Eight control-surface actuators on an aircraft are reached through openings in the wing and fin skins, and each opening needs a removable lid. An opening is 80 mm along the airflow and 160 mm across it. Measured from its middle, M5 nuts sit under the skin at 48 mm along the flow and 56 mm across, one in each quarter. Both skins curve gently along the flow, and one lid must serve both. Air can suck on it with 3 kPa, and it sits in rain. It should stand as little as possible above the skin. With 60 aircraft a year, 480 are needed.

At 3 kPa the lid is pulled off with about 65 N, or 16 N a screw, so for strength the thinnest practical sheet will do. I take 0.61 mm 5052-H32, which also keeps the step on the skin small.

Four screws alone don't hold the lid's edges down, though: at 3 kPa a strip between two screws 96 mm apart would bow up by about 2.5 mm and let rain in. So I bed each lid in polysulphide sealant over the whole 16 mm lap, and let it cure before the aircraft flies. The sealant holds about 0.14 N for each millimetre of the opening's rim, which is little for it. A plastic blade cuts it when the lid has to come off, and the lid goes back on fresh sealant.

It measures 112 x 192 mm and laps 16 mm over the opening on every side. That puts the screws midway in the lap, 8 mm from the lid's edge and 8 mm from the opening's.

Two skins with slightly different curves would ask for two lids. A single radius of 2,600 mm bows the sheet by 0.6 mm over its width, and the thin metal follows either skin when the screws draw it down. A curve in one direction only needs rolling, not a press tool. The blank with its four 5.5 mm holes is cut by laser, rolled and painted. It is symmetrical, so it fits either way round.

The model, in CadQuery:

```python
"""Actuator cover."""

import math
import cadquery as cq

FAIRING_T = 0.61
SCREWS = {3: (3.4, 5.5, 2.5, 5.5, 4), 4: (4.5, 7, 3, 7, 5), 5: (5.5, 8.5, 4, 8, 6), 6: (6.6, 10, 5, 10, 7), 8: (8.4, 13, 6, 13, 9.2),
          10: (10.5, 16, 8, 16, 11.4), 12: (12.5, 18, 10, 18, 14.4), 16: (16.5, 24, 14, 24, 19.6)}
CLEAR = {d: row[0] for d, row in SCREWS.items()}
COVER = (112, 192)  # laps 16 on the skin all round, bedded in polysulphide sealant
COVER_SCREW = (48, 56)
COVER_R = 2600


def sind(angle):
    return math.sin(math.radians(angle))


def cosd(angle):
    return math.cos(math.radians(angle))


def corners(a, b):
    return [(i * a, j * b) for i in (-1, 1) for j in (-1, 1)]


def bore(at, along, d, depth=20):
    """A drilled hole, centred on a point of a thin wall."""
    plane = cq.Plane(origin=at, xDir=(0, 1, 0), normal=along)
    return cq.Workplane(plane).circle(d / 2).extrude(depth / 2, both=True)


def on_cover(x, y, out=0):
    """A point that far outside the cover's underside."""
    angle = math.degrees(x / COVER_R)
    return cq.Vector((COVER_R + out) * sind(angle), y, (COVER_R + out) * cosd(angle) - COVER_R)


def make_actuator_cover():
    under, over = ([on_cover(k * COVER[0] / 2, 0, out).toTuple()[::2] for k in (-1, 0, 1)] for out in (0, FAIRING_T))
    part = (
        cq.Workplane("XZ")
        .moveTo(*under[0])
        .threePointArc(under[1], under[2])
        .lineTo(*over[2])
        .threePointArc(over[1], over[0])
        .close()
        .extrude(COVER[1] / 2, both=True)
    )
    for x, y in corners(*COVER_SCREW):
        part = part.cut(bore(on_cover(x, y), on_cover(x, y, 1) - on_cover(x, y), CLEAR[5]))
    return part


result = make_actuator_cover()
```
